Four of these stand between a motor-driven laboratory pump and the bench.
- The pump has a mass of 22 kg. If the bench is uneven, two feet carry it, 108 N each.
- Each foot fits against a flat seat under the pump's base: a ring of 17 mm inside and 22 mm outside diameter, round a 9 mm boss. The boss has a central M4 thread, 8 mm deep.
- The shaft turns at 1,400 rpm. The foot should soften the vibration and keep the pump from creeping.
- No metal may touch the bench, even with the foot squashed.
- Mineral oil drips on it, in rooms up to 40 °C.
- The yearly need is 12,000.

Oil and grip decide the material. NBR withstands mineral oil, and a plain block of it, pressed in a mould, serves as spring and sole in one.

The top is 24 mm across, so it covers the 22 mm seat with 1 mm to spare all round. The side tapers to 20 mm at the floor, which also frees it from the mould. With the lower edge rounded, the flat sole has about 137 mm². The worst load gives 108 / 137 = 0.8 MPa, which rubber carries with a modest squash.

An M4 × 12 screw with a 9 mm washer holds the foot from below, in a 10 mm recess. The web above the recess is 5 mm thick. With a 0.8 mm washer that leaves 6.2 mm of screw for the thread. The recess is 8 mm deep, and washer and head take 3.9 mm, so the metal stays about 4 mm off the bench before the rubber gives.

CAD program (build123d, mm):

```python
"""Foot."""

from build123d import *

CLEAR = {3: 3.4, 4: 4.5, 5: 5.5, 6: 6.6}
FOOT_H = 13
FOOT_D = 24
FOOT_SOLE = 20
FOOT_WEB = 5
FOOT_RECESS = 10


def level(points, z):
    return [(u, v, z) for u, v in points]


def rod(d, z0, z1, at=((0, 0),), mode=Mode.ADD):
    with Locations(*level(at, (z0 + z1) / 2)):
        Cylinder(d / 2, abs(z1 - z0), mode=mode)


def bore(d, z0, z1, at=((0, 0),)):
    rod(d, z0, z1, at, Mode.SUBTRACT)


def spin(points, mode=Mode.ADD):
    with BuildSketch(Plane.XZ) as half:
        Polygon(*points, align=None)
    revolve(half.sketch, Axis.Z, mode=mode)


with BuildPart() as p:
    spin([(0, 0), (FOOT_SOLE / 2, 0), (FOOT_D / 2, FOOT_H), (0, FOOT_H)])
    fillet(p.edges().filter_by(GeomType.CIRCLE).sort_by(Axis.Z)[0], 2)
    bore(FOOT_RECESS, 0, FOOT_H - FOOT_WEB)
    bore(CLEAR[4], 0, FOOT_H)

result = p.part
```
